- Body of a closed 2 kW servo motor. It holds the stator, joins two end shields and sheds the heat; no fan.
- Datum: front end face and axis. The shields' faces lie 102 mm apart.
- Stator stack: 122.2 across, from 17.5 to 83.5. Peak torque 28.65 N m, stack at 100 °C.
- Each shield: 123 g6 spigot, 6 long, with O-ring; four M6 screws reaching 14 in, at (-35, 58.5) and its quarter turns.
- Rear face: 4 mm dowel at (39, 57), 7 deep.
- Four M8 bolts with 13 mm heads slide past along the whole length, on a 145 circle at 45°.
- Top: connector pedestal centred at 74.5, four M3 screws 13 apart along and 22.6 across, earthed by contact. A lead bush, 14 across by 6.5 along, at 85.5.
- Keep within 145 square. Coolant mist outside.
- 10,000 a year.

The section is the same from end to end, bolt channels included, so I extrude it in 6063-T6, saw it and bore it. A casting's draft would eat the channels.

Blocks 86.4 wide stand on a tube of radius 65.75. That leaves an M8 head 0.25 at the channel's floor. The blocks also give the M6 threads solid metal, clear of the cooling grooves.

The stator bore is 122, so the stack sits with 0.2 of interference. At 180 °C the bore opens by about 0.46 and the stack drops in. At 100 °C some 0.09 of grip is left, which carries both torque and heat. The front part keeps a 120 bore, and its 1 mm step stops the stack at 17.5.

Both 123 sockets are 6.5 deep, so the shields seat on their faces, with a lead-in for the O-rings. They are finished in one clamping to keep the bearings in line. The wall over the stack is about 4.5 at its thinnest, on the flats.

The part in CadQuery (millimetres):

```python
"""Housing. z runs rearward from the front end face, y is up.

STACK_AT and PEDESTAL_AT count from the motor's mounting face, which lies FLANGE_T ahead of that end face.
"""

import math
import cadquery as cq

LEAD_IN = 0.5  # chamfer of bores
PIN_CHAMFER, REAM_SHORT = 0.3, 0.6  # of a pin's hole; how far the reamer stops short of the drill's point
PITCH = {2.5: 0.45, 3: 0.5, 4: 0.7, 6: 1, 10: 1.5}
FLANGE_T = 14.5
TIE_THREAD, TIE_PLACE = 6, (-35, 58.5)  # the shields' screws, in a pinwheel
TIE_DEPTH = 16
BODY, BODY_L = 131, 102
BLOCK_W, BLOCK_R, BARREL_D = 86.4, 3.5, 131.5  # each side's block; the tube under the fins, which an M8 head passes
SIDE_GROOVES, SIDE_GROOVE_W = (-25.7, -18.7, 20.2, 27.4, 34.6), 4.4
TOP_GROOVES, TOP_GROOVE_W = (-26.5, 26.5, 33), 3
FIN_R = 0.5
EXTRUDED_BORE = 120  # its rest is the stator's shoulder
SPIGOT_D = 123
SOCKET_L = 6.5
DOWEL_D = 4
DOWEL_IN = 7
DOWEL_PLACE = (39, 57)
STACK_AT = 32
STATOR_D = 122
PEDESTAL_AT = 89
FOOT_SCREWS = (13, 22.6)
WINDOW_W, WINDOW_L, WINDOW_X = 6.5, 14, 11  # for the phase leads, through pedestal and housing


def turned_by(point, angle):
    x, y = point
    c, s = math.cos(math.radians(angle)), math.sin(math.radians(angle))
    return (x * c - y * s, x * s + y * c)


def square(x, y=None):
    """The corners of a rectangular hole pattern."""
    return [(a * x / 2, b * (y or x) / 2) for a, b in ((1, 1), (-1, 1), (-1, -1), (1, -1))]


TIE_POINTS = [turned_by(TIE_PLACE, a) for a in range(0, 360, 90)]


def revolved(points):
    """A half section through corners (r, z), revolved about z."""
    return cq.Workplane("XZ").polyline(points).close().revolve(360, (0, 0, 0), (0, 1, 0))


def drilled_depth(thread, depth):
    return depth + 3 * PITCH[thread]


def blind_thread(thread, depth):
    """A tapped hole down from z = 0, with the tap drill's run-out and point."""
    core, bottom = (thread - PITCH[thread]) / 2, drilled_depth(thread, depth)
    return revolved([(0, 0), (thread / 2, 0), (thread / 2, -depth), (core, -depth), (core, -bottom),
                     (0, -bottom - core * math.tan(math.radians(20)))])


def blind_seat(d, depth):
    """A reamed hole down from z = 0, with a chamfer at its mouth and the drill's point below."""
    r, pilot = d / 2, round(d - 0.2, 1) / 2
    return revolved([(0, 0), (r + PIN_CHAMFER, 0), (r, -PIN_CHAMFER), (r, -depth), (pilot, -depth), (pilot, -depth - REAM_SHORT),
                     (0, -depth - REAM_SHORT - pilot * math.tan(math.radians(20)))])


def socket(d, length):
    """The bore (r, depth) that takes a spigot, with a lead-in for the O-ring."""
    return [(d / 2 + LEAD_IN, 0), (d / 2, 1.2), (d / 2, length)]


def block(x, y):
    return cq.Workplane("XY").box(x, y, BODY_L, centered=(True, True, False)).edges("|Z").fillet(BLOCK_R)


def at_channel(edge):
    """Whether a block's side meets the tube at this edge."""
    c = edge.Center()
    return abs(math.hypot(c.x, c.y) - BARREL_D / 2) < 0.01 and min(abs(c.x), abs(c.y)) > BLOCK_W / 2 - 0.01


def at_groove(edge):
    """Whether this edge belongs to a groove; all others lie nearer the body's corners."""
    c = edge.Center()
    return min(abs(c.x), abs(c.y)) < BLOCK_W / 2 - BLOCK_R - 0.5


def extrusion():
    """Four blocks on a round tube, which leave a channel at each corner for the mounting bolts.

    The grooves go down to the tube and leave the fins.
    """
    blocks = block(BODY, BLOCK_W).union(block(BLOCK_W, BODY))
    for turn, places, width in ((0, TOP_GROOVES, TOP_GROOVE_W), (90, SIDE_GROOVES, SIDE_GROOVE_W)):
        grooves = cq.Workplane("XY").pushPoints([(t, BODY / 2) for t in places]).rect(width, BODY / 4).extrude(BODY_L)
        for angle in (turn, turn + 180):
            blocks = blocks.cut(grooves.rotate((0, 0, 0), (0, 0, 1), angle))
    barrel = (
        cq.Workplane("XY")
        .circle(BARREL_D / 2)
        .extrude(BODY_L)
        .intersect(cq.Workplane("XY").box(BODY, BODY, BODY_L, centered=(True, True, False)))
    )
    return (
        blocks.union(barrel)
        .edges("|Z").filter(at_channel).fillet(1)
        .edges("|Z").filter(at_groove).fillet(FIN_R)
    )


HOUSING_REAR_BORE = [(r, BODY_L - z) for r, z in socket(SPIGOT_D, SOCKET_L)] + [(STATOR_D / 2, BODY_L - SOCKET_L - LEAD_IN), (STATOR_D / 2, STACK_AT - FLANGE_T)]
FOOT_POINTS = [(y, PEDESTAL_AT - FLANGE_T + x) for x, y in square(*FOOT_SCREWS)]  # across, and along the housing
LEAD_SLOT_Z = PEDESTAL_AT - FLANGE_T + WINDOW_X

bore = revolved([
    (0, 0),
    *socket(SPIGOT_D, SOCKET_L),
    (EXTRUDED_BORE / 2, SOCKET_L),
    (EXTRUDED_BORE / 2, STACK_AT - FLANGE_T),
    *reversed(HOUSING_REAR_BORE),
    (0, BODY_L),
])
housing = extrusion().cut(bore)

rear_thread = blind_thread(TIE_THREAD, TIE_DEPTH)
front_thread = rear_thread.rotate((0, 0, 0), (1, 0, 0), 180)
for x, y in TIE_POINTS:
    housing = housing.cut(front_thread.translate((x, y, 0))).cut(rear_thread.translate((x, y, BODY_L)))

# under the pedestal
pedestal_holes = (
    cq.Workplane("XZ", origin=(0, BODY / 2, 0))
    .pushPoints([(0, LEAD_SLOT_Z)])
    .slot2D(WINDOW_L, WINDOW_W)
    .pushPoints(FOOT_POINTS)
    .circle(3 / 2)
    .extrude(10)
)
housing = housing.cut(pedestal_holes)
housing = housing.cut(blind_seat(DOWEL_D, DOWEL_IN).translate((*DOWEL_PLACE, BODY_L)))

result = housing
```
